A suspension arm swings on this shaft. Two 5 mm steel plates face each other 225 mm apart, each with a 10.2 mm hole on the shaft's axis, and the shaft fills the gap between them. It must not turn, and it should also hold the plates at that distance, because the arm's end play depends on it. The arm runs on two plastic bushes of 16 mm bore, one at each end. The middle of each bush is 9 mm from its plate, and each puts up to 1.25 kN across the shaft. Water, grit and disinfectant reach it, and nobody will grease it. Mechanics must be able to take it out with spanners from outside the plates. Yearly need: 160.

The shaft works as a spacer as well as a journal. It is 225 mm long with square ends, and a bolt through each plate draws the plate hard against it. That fixes the gap and stops the shaft turning.

Each end is tapped M10, 20 mm deep, to suit the 10.2 mm holes. The threaded part is the weakest section. 1.25 kN at 9 mm is 11 N m, and a 16 mm shaft with a 10 mm hole has a modulus of about 338 mm³, so the stress is 33 MPa.

The diameter is 15.96 mm, a free running fit in the 16 mm bushes. Paint would wear off a journal, so I use bare stainless 303, which also taps well. Stock 16 mm ground bar to h8 measures 15.973 to 16.000 mm, so it is centreless ground to 15.96 mm before it is cut. After that only the ends are faced, chamfered 0.5 mm and tapped.

CAD program (FreeCAD, mm):

```python
"""Wishbone pin."""

import FreeCAD as App
import Part
from FreeCAD import Vector

PLATE, BULKHEAD_Y = 5, 115  # bulkheads stand this far before and behind the axle
PIN_L = 2 * BULKHEAD_Y - PLATE  # clamped between the bulkheads, it gives the wishbone its end float
PITCH = {3: 0.5, 4: 0.7, 5: 0.8, 6: 1, 8: 1.25, 10: 1.5, 12: 1.75, 14: 2}
Z = Vector(0, 0, 1)
SIDES = (1, -1)


def tapped(shape, at, way, d, depth):
    r, deep = (d - PITCH[d]) / 2, depth + 3 * PITCH[d]
    shape = shape.cut(Part.makeCylinder(d / 2, depth, at, way))
    shape = shape.cut(Part.makeCylinder(r, deep, at, way))
    return shape.cut(Part.makeCone(r, 0, 0.6 * r, at + way * deep, way))


pin = Part.makeCylinder(7.98, PIN_L, Vector(0, 0, -PIN_L / 2))
pin = pin.makeChamfer(0.5, [e for e in pin.Edges if isinstance(e.Curve, Part.Circle)])
for s in SIDES:
    pin = tapped(pin, Vector(0, 0, s * PIN_L / 2), Z * -s, 10, 20)

result = pin
Part.show(result)
```
